- At the far end of a printer's beam, this part holds the idler of the belt that pulls the print head. It also sets the belt's tension.
- Datum: the beam's end, on the middle of its front face. The beam is 20 high, with a slot for M5 nuts along that face.
- The idler's axle is M5, square to the face, 24 beyond the end and 1 below the middle. The idler and spacer sit behind the part, from the level of the beam's face.
- Two M5 screws are fixed in place, 20 and 50.75 inward from the end. The inner one's head is the print head's stop and mustn't move.
- Two sunk screws, 8 and 32 inward, must stay within reach of a 4 mm hexagon key.
- The head's plate passes 3.5 in front of the beam's face.
- With the motor stalled each of the belt's two runs pulls inward with 45 N, 90 N in all. Adjustment: at least 2 mm each way.
- Yearly need: 1,000.

With only 3.5 between the beam and the passing head, this has to be a flat plate. I cut it from 2 mm DC01, 20 high like the beam and 94.75 long, with no bend at all.

Since the two screws stay put, the plate slides under them. The inner slot allows 3 mm each way. The outer one is much longer, 30 between its end centres, so that it also uncovers the two sunk screws. At 5.5 wide it lets the key through in any setting.

The belt runs 11 behind the plate's middle and so bends it toward the beam. Beside the long slot 14.5 of height remains, with a section modulus of 14.5 x 2²/6 = 9.7 mm³. The stress is 90 x 11/9.7 = 102 MPa, which mild steel still carries. In aluminium the same plate would flex three times as far. Powder coat protects it.

The model, in FreeCAD:

```python
"""X idler bracket."""

import FreeCAD as App
import Part
from FreeCAD import Vector

CLEAR = {2: 2.2, 3: 3.4, 4: 4.5, 5: 5.5, 8: 9}
SHEET = 2
BAR = 40
BASE_W = 680
SIDE_Y = BASE_W / 2 - BAR / 2
AXLE_HOLE = 5.2
TRAVEL, OVERRUN = 500, 2
BEAM_SCREWS = 24
X_IDLER_Y = 364
HEAD_PLATE_W = 66
X_LIFT = -1  # the belt's pulley and idler from the beam's middle, which leaves room in the beam's lower slot for the jaw that ties the belt to the print head
X_STOP = TRAVEL / 2 + OVERRUN + HEAD_PLATE_W / 2
X_SCREWS = (X_STOP + 8.5 / 2, SIDE_Y)  # the head of the inner one stops the carriage


def slot(length, d, y):
    """A slot's cutter through the plate, along y, length between its centres."""
    a, b, r = y - length / 2, y + length / 2, d / 2
    wire = Part.Wire([
        Part.LineSegment(Vector(0, a, -r), Vector(0, b, -r)).toShape(),
        Part.Arc(Vector(0, b, -r), Vector(0, b + r, 0), Vector(0, b, r)).toShape(),
        Part.LineSegment(Vector(0, b, r), Vector(0, a, r)).toShape(),
        Part.Arc(Vector(0, a, r), Vector(0, a - r, 0), Vector(0, a, -r)).toShape(),
    ])
    return Part.Face(wire).extrude(Vector(-SHEET, 0, 0))


def make_x_idler_bracket():
    """From 1 above the idler's axle, on the plate's front face: 24 beyond the beam's end, level with the beam's middle and 2 in front of its face; y runs outward along the beam. Its slots tension the belt; the long one lets a key through to the two sunk screws."""
    inner, outer = (y - X_IDLER_Y for y in X_SCREWS)
    bracket = Part.makeBox(SHEET, 20 - inner, 20, Vector(-SHEET, inner - 10, -10))
    corners = [e for e in bracket.Edges if e.BoundBox.XLength > SHEET / 2 and e.CenterOfMass.y < inner]
    bracket = bracket.makeFillet(2, corners)
    corners = [e for e in bracket.Edges if e.BoundBox.XLength > SHEET / 2 and e.CenterOfMass.y > 0]
    bracket = bracket.makeFillet(6, corners)
    bracket = bracket.cut(Part.makeCylinder(AXLE_HOLE / 2, SHEET, Vector(-SHEET, 0, X_LIFT), Vector(1, 0, 0)))
    bracket = bracket.cut(slot(6, CLEAR[5], inner))
    bracket = bracket.cut(slot(6 + BEAM_SCREWS, CLEAR[5], outer))
    return bracket


result = make_x_idler_bracket()
Part.show(result)
```
